Close the underside of the dry box that holds a pool robot's motors and electronics.

Datum: the box's sealing face, z up into the box; x and y from the robot's middle.

- Box mouth: 78.5 x 230.5 mm, centred on y = 9. Its rim is 108 x 260 mm with 22 mm corners.
- A 3 mm rubber cord lies in the rim, in a groove 2.3 mm deep, its middle 3.4 mm outside the mouth.
- 3.5 mm screws enter the rim at x = ±49, y = -103, -60, -15, 30, 75, 120 and at x = ±22, y = -116, 134.
- 4.2 mm screws pass from the rim into the frame at (±49, -92) and (±49, 86). The frame's bosses there end at z = -3.5, and the lid lies on them.
- Filters stand from |x| = 57, frame walls at |y| = 141, a floor at z = -19.5.
- Leads hang down to z = 6.
- It holds a 50 x 32 x 9 mm drying sachet at y = 70.
- 0.5 bar from outside in water, and from inside in the leak test.
- 100,000 a year.

Pressure decides this lid. Across the 78.5 mm mouth, 0.05 MPa on a plain strip 3.5 mm thick gives 0.05 x 78.5² / 8 / 2.04 = 19 MPa. Low ribs stiffen such a strip but raise the stress at their tips: 35 mm of lid with one rib has a section modulus of only 41 mm³ there, so 38.5 x 35 / 41 = 33 MPa. In the leak test the lid hangs on screw rows 98 mm apart, which makes it about 59 x 35 / 41 = 50 MPa. Glass-filled PBT, which breaks at about 120 MPa, carries that, stays stiff enough to keep the cord squeezed, and takes up little water. It is injection moulded, with the sprue in the middle of the outside.

The lid follows the rim, 108 x 260 mm. Its sealing land is flat, and squeezes the cord by 0.7 mm. In the leak test about 1,010 N pushes it off, or 63 N on each of the 16 screws.

A lip 2 mm wide and 3 mm high locates it in the mouth. Six cross ribs of the same height stiffen it and stay below the leads. They stand 35 mm apart, so two of them also keep the sachet in place. Four larger holes let the frame's screws through.

The model, in build123d:

```python
"""Box lid. Heights are the robot's: the sealing face, the brief's z = 0, lies at z = BOX_Z = 44 here."""

import math
from build123d import *

DRAFT = 0.6  # degrees, on the deep moulded faces along a pull
LEAN = math.tan(math.radians(DRAFT))
Z = Vector(0, 0, 1)
SIDES = (1, -1)
CLEAR = 4.6
RIM_CLEAR = 3.9
BOX_X, BOX_Y, BOX_Z, BOX_TOP, BOX_WALL, BOX_R = 38, (-105, 123), 44, 165, 3.5, 6  # the room's sizes under the roof
ROOF_Z = BOX_TOP - BOX_WALL
BOX_RIM = 16
BOX_SCREW_OFF = 11
RIM_SCREWS = [(s * (BOX_X + BOX_SCREW_OFF), y) for s in SIDES for y in (-103, -60, -15, 30, 75, 120)] + [(s * 22, y) for s in SIDES for y in (BOX_Y[0] - BOX_SCREW_OFF, BOX_Y[1] + BOX_SCREW_OFF)]
SEATS = [(s * (BOX_X + BOX_SCREW_OFF), y) for s in SIDES for y in (-92, 86)]


def peg(at, way, d, length, draft=DRAFT):
    """A boss or core pin, d across at its root."""
    return Solid.make_cone(d / 2, d / 2 - length * math.tan(math.radians(draft)), length, Plane(at, z_dir=way))


def box_outline(out, z):
    """The outline that lies so far outside the box's room at its roof."""
    with BuildSketch(Plane.XY.offset(z), mode=Mode.PRIVATE) as outline:
        with Locations((0, sum(BOX_Y) / 2)):
            RectangleRounded(2 * (BOX_X + out), BOX_Y[1] - BOX_Y[0] + 2 * out, BOX_R + out)
    return outline.sketch


MOUTH = (ROOF_Z - BOX_Z) * LEAN
SACHET, SACHET_Y = (50, 32, 9), 70

with BuildPart() as lid:
    extrude(box_outline(BOX_RIM, BOX_Z), amount=-BOX_WALL, taper=DRAFT)
    with BuildSketch(Plane.XY.offset(BOX_Z)):  # locating lip and cross ribs
        add(box_outline(MOUTH - 0.3, 0))
        add(box_outline(MOUTH - 2.3, 0), mode=Mode.SUBTRACT)
        with Locations([(0, SACHET_Y - (k - 0.5) * (SACHET[1] + 3)) for k in range(6)]):
            Rectangle(2 * BOX_X, 2)
    extrude(amount=3)
    for spots, d in ((RIM_SCREWS, RIM_CLEAR), (SEATS, CLEAR)):
        with Locations([(x, y, BOX_Z) for x, y in spots]):
            add(peg((0, 0, 0), -Z, d + 0.1, BOX_WALL), mode=Mode.SUBTRACT)

result = lid.part
```
